Beside a telescope's 813 mm mirror, two small cover flaps swing on spring hinges, one on each side of a corner post, and this part holds both. Measured from the optical axis, each hinge takes two M3 screws 414 mm out, at 66 and 106 mm to its side of the post; each hinge is 64 mm long and its spring gives 0.15 N m. The post is 102 mm wide, fills 410 to 448 mm, and ends 3 mm short of the plane in which the truss feet must stand. A truss foot, on a 12 mm spacer, is bolted down there by two M8 bolts 429 mm out and 33 mm to either side. The flaps reach 201 mm inward, and no light may be lost. Ten a year, outdoors.

The 3 mm gap under the truss foot is the natural place for it: the foot's own bolts clamp it, and it needs no others. So it is 3 mm S235 plate, laser-cut and zinc-plated, with two 9 mm holes.

From the post's width it tapers to an arm on each side, 16 mm wide at the tip and ending 118 mm from the middle, just where the hinges end. The inner edge stands 408 mm out, beyond the glass at 406.5 mm.

The plate is thick enough for six turns of M3, so the hinges need no nuts. The spring twists an arm very little: even at 16 mm wide, 150 x 35 / (80,000 x 144) = 0.0005 rad, or 0.1 mm at the flap's far edge.

The part in FreeCAD (millimetres):

```python
"""Flap carrier."""

import FreeCAD as App
import Part
from FreeCAD import Vector

CLEARANCE = {3: 3.4, 4: 4.5, 5: 5.5, 6: 6.6, 8: 9, 10: 11, 12: 13.5}
UP = Vector(0, 0, 1)

CELL_HALF = 448
POST_T = 38
POST_W = 102
FLAP_AXIS = 402
FLAP_HINGE_AT = 86
FLAP_HINGE = (19, 64)
HINGE_SCREWS = [(12, -20), (12, 20)]
CARRIER_T, CARRIER_SPAN = 3, (408, 424)  # holds two hinges, and is clamped under the truss foot
CARRIER_HOLES = [Vector(FLAP_AXIS + x, s * FLAP_HINGE_AT + y, 0) for s in (1, -1) for x, y in HINGE_SCREWS]
FOOT_BOLTS = [(0, -33), (0, 33)]
POST_MID = CELL_HALF - POST_T / 2

(inner, outer), end = CARRIER_SPAN, FLAP_HINGE_AT + FLAP_HINGE[1] / 2
edge = [(inner, end), (outer, end), (CELL_HALF, POST_W / 2)]
points = [Vector(x, -y, 0) for x, y in edge] + [Vector(x, y, 0) for x, y in edge[::-1]]
outline = Part.Face(Part.makePolygon(points + points[:1]))

piece = outline.extrude(UP * CARRIER_T)
corners = [e for e in piece.Edges if e.BoundBox.ZLength > CARRIER_T / 2]
piece = piece.makeFillet(3, corners)

holes = [Part.makeCylinder(CLEARANCE[8] / 2, CARRIER_T, Vector(POST_MID + x, y, 0), UP) for x, y in FOOT_BOLTS]
holes += [Part.makeCylinder(3 / 2, CARRIER_T, at, UP) for at in CARRIER_HOLES]  # M3 threads

result = piece.cut(holes)
Part.show(result)
```
